- Corner upright of a square equipment cabinet; four per cabinet, 160 a year.
- Datum: the lower end, on the upright's axis.
- Below: a flat caster plate carries the lower end. It is set back 2 mm from the upright's two outer faces.
- Above: a table top lies on the upper end, 630 mm up. Its M8 screw comes down on the axis and reaches 18.5 mm into the upright.
- Sides: 40 x 40 mm rails butt against two neighbouring faces, centred 20 and 610 mm up. Each is drawn tight by a T-head, 18 x 10 x 4 mm, that grips behind a lip 3 mm thick.
- Hinges, panels and door catches hang on M6 hammer nuts for an 8 mm slot, at heights that change with the order.
- Load: 785 N downward, when a 160 kg cell rocks on two opposite corners.
- Dry room, touched by hands.

Fastenings at heights that change call for a slot along the whole length, and that points to standard 40 x 40 profile with slot 8 in 6063-T6. It is sawn to 630 mm and anodised. All four faces have the slot, so one piece serves every corner.

Behind its 3 mm lips the slot is 20 mm wide and runs straight for 4.2 mm, which takes the 4 mm T-heads. Strength is no issue: the section has about 710 mm², so 785 N makes roughly 1 MPa.

The profile's own 6.8 mm bore is the tapping size for M8. The top end therefore needs only a tap, 22 mm deep for a screw that enters 18.5 mm. The lower end needs no machining, since it only stands on its plate. But its outer edges overhang that plate by 2 mm, within reach of hands, and the saw would leave them sharp. So the outline of both ends, slots included, is broken by 0.3 mm after sawing.

CAD program (build123d, mm):

```python
"""Post."""

from build123d import *

ADD = Mode.ADD
CUT = Mode.SUBTRACT
CENTRE = [(0, 0)]
EDGE_BREAK = 0.3  # on cut edges that a hand meets
WAYS = {"+x": (1, 0, 0), "-x": (-1, 0, 0), "+y": (0, 1, 0), "-y": (0, -1, 0), "+z": (0, 0, 1), "-z": (0, 0, -1)}


def level(axis, at):
    """The sketch plane across an axis; its two coordinates are the other two, in the order x, y, z."""
    return {"x": Plane.YZ.offset(at), "y": Plane.XZ.offset(-at), "z": Plane.XY.offset(at)}[axis]


def discs(diameter, spots=CENTRE):
    with BuildSketch() as sketch:
        with Locations(*spots):
            Circle(diameter / 2)
    return sketch.sketch


def prism(sketch, start, end, axis="z", mode=ADD, taper=0):
    """Extrudes a sketch along an axis, from one coordinate to another."""
    extrude(level(axis, start) * sketch, abs(end - start), dir=WAYS[("+" if end > start else "-") + axis], taper=taper, mode=mode)


def drum(diameter, start, end, spots=CENTRE, axis="z", mode=ADD):
    prism(discs(diameter, spots), start, end, axis, mode)


def holes(diameter, start, end, spots=CENTRE, axis="z"):
    drum(diameter, start, end, spots, axis, CUT)


PROFILE = 40  # 40 x 40, slot 8
SLOT_MOUTH, SLOT_LIP, SLOT_ROOM, SLOT_FLOOR, PROFILE_BORE = 8.2, 3, 20, 12, 6.8
POST_LENGTH = 630
SLOT = PROFILE / 2  # a slot's distance from the edge
POST_TAP = 22


def profile_section():
    lip, floor = SLOT - SLOT_LIP, SLOT - SLOT_FLOOR
    half = [(SLOT_MOUTH / 2, SLOT), (SLOT_MOUTH / 2, lip), (SLOT_ROOM / 2, lip), (SLOT_ROOM / 2, lip - 4.2), (floor - 2.8, floor)]
    with BuildSketch() as section:
        RectangleRounded(PROFILE, PROFILE, 1.5)
        with PolarLocations(0, 4):
            Polygon(*half[::-1], *[(-u, v) for u, v in half], align=None, mode=CUT)
        with GridLocations(30, 30, 2, 2):
            RectangleRounded(5.6, 5.6, 1, mode=CUT)  # corner voids
        Circle(PROFILE_BORE / 2, mode=CUT)
    return section.sketch


with BuildPart() as part:
    prism(profile_section(), 0, POST_LENGTH)
    chamfer([e for end in part.faces().filter_by(Axis.Z) for e in end.outer_wire().edges()], EDGE_BREAK)  # both sawn ends
    holes(8, POST_LENGTH, POST_LENGTH - POST_TAP)

result = part.part
```
